Warm air from a 0.75 kW motor leaves a play excavator's upper body through three openings in its steel deck. Each opening needs a guard.

The opening is 150 x 60 mm with corners of radius 10, in plate 8 mm thick. As the body slews, the openings pass over the edge of the fixed base, whose top lies 20 mm below the deck. Anything that reaches in or hangs down there would be sheared off. So the guard must keep out a small child's finger, taken as 5.5 mm across, and must not stand below the deck's underside. It must not come loose or be removable by the public.

Rain and sand reach it. We need 120 a year.

Slots keep a finger out and still pass air. Each is 4 mm wide, against the 5.5 mm finger, and 44 long. Sixteen of them at 8 mm pitch leave 4 mm bars, and open about 2,760 mm², some 30% of the vent.

The guard is flat S235, 3 mm thick, cut by laser. The slots come from the same cut as the outline, and the steel welds to the deck. Its outline is 149.7 x 59.7 mm with the vent's corner radius, so it drops in with 0.15 mm all round and is welded in place, with no screws to lose.

As a plain flat plate it can lie flush with the deck's underside: nothing hangs down, and there is no pocket below it for a finger to be caught in.

The model, in build123d:

```python
"""Deck screen. Welded into a vent, flush with the deck's underside: these swing out over the base's edge, and nothing may reach in."""

from build123d import *

SHEET = 3
WELD_PLAY = 0.3  # of the screen in its vent, both sides together
VENT_SIZE = (150, 60)
VENT_R = 10
SCREEN_SLOT, SCREEN_PITCH, SCREEN_SLOTS = (44, 4), 8, 16  # too narrow for a small child's finger

with BuildPart() as screen:
    with BuildSketch():
        RectangleRounded(VENT_SIZE[0] - WELD_PLAY, VENT_SIZE[1] - WELD_PLAY, VENT_R)
        with GridLocations(SCREEN_PITCH, 0, SCREEN_SLOTS, 1):
            SlotOverall(*SCREEN_SLOT, rotation=90, mode=Mode.SUBTRACT)
    extrude(amount=SHEET)

result = screen.part
```
